The end of a coiled water tube has to be held fast on a robot's forearm, because the coil tugs at it each time the arm turns. Your part is the upper half of the clamp.

The tube is 6.35 mm across and coiled to a mean radius of 103. Its centre is the datum. The lower half is there already. Its flat top lies 1 mm below the datum, and it reaches from 4.5 on one side of the tube to 13 on the other, and 24 along the tube. Two M5 screws pass down through both halves into the forearm, 7 to the side of the tube and 12 apart, and are tightened to 4.5 N m.

The coil bends the tube at the clamp with up to 7 N m, either way. Water runs over everything. 120 a year.

The screws sit beside the tube, so the clip works as a lever. I give it a heel 2 wide and 1 deep at the far edge, which stands on the lower half. Everywhere else a 1 mm gap stays open, so the force reaches the tube.

Each screw pulls about 4.5 kN. The tube gets 5/12 of the 9 kN, just under 4 kN. Spread over the 24 mm length, that holds about 3750 × 24 / 6 = 15 N m before an end lifts, against 7 from the coil.

The groove follows the coil's 103 radius, cut with a ball mill, because a straight one would bear only at points. The clip is 11 high. At the screw holes it bends with 3750 × 7 / (13 × 11² / 6) = 100 MPa, well under the yield of 6061-T6. I mill it from a block and leave it bare, since that alloy stands water.

CAD program (FreeCAD, mm):

```python
"""Collar clip."""

import FreeCAD as App
import Part
from FreeCAD import Vector

CLEARANCE = {3: 3.4, 4: 4.5, 5: 5.5, 6: 6.6, 8: 9, 10: 11, 12: 13.5, 16: 17.5}  # ISO 273

HP_TUBE = 6.35
FOREARM_COIL = (103, 44, 12)  # radius, pitch, turns
CLIP_X, CLIP_L, CLIP_BACK, CLIP_GAP, CLIP_HEEL, CLIP_HOLES = (-4.5, 13), 24, 11, 1, 2, [(7, -6), (7, 6)]  # from the tube's middle
CLIP_SCREW = 5


def block(x0, x1, y0, y1, z0, z1):
    return Part.makeBox(x1 - x0, y1 - y0, z1 - z0, Vector(x0, y0, z0))


def clamp_half(radius, z0, z1):
    """About the middle of the tube, which is coiled to this radius."""
    half = block(*CLIP_X, -CLIP_L / 2, CLIP_L / 2, z0, z1)
    # the torus has its seams on its inner side and at the far end of the coil, clear of the groove
    tube = Part.makeTorus(radius, HP_TUBE / 2, Vector(0, 0, 0), Vector(0, 0, 1), -180, 180, 360)
    tube.rotate(Vector(0, 0, 0), Vector(0, 1, 0), 90)
    tube.translate(Vector(0, 0, -radius))
    half = half.cut(tube)
    for x, y in CLIP_HOLES:
        half = half.cut(Part.makeCylinder(CLEARANCE[CLIP_SCREW] / 2, z1 - z0, Vector(x, y, z0)))
    return half


radius = FOREARM_COIL[0]

clip = clamp_half(radius, 0, CLIP_BACK)
heel = block(CLIP_X[1] - CLIP_HEEL, CLIP_X[1], -CLIP_L / 2, CLIP_L / 2, -CLIP_GAP, 0)
clip = clip.fuse(heel).removeSplitter()

result = clip
Part.show(result)
```
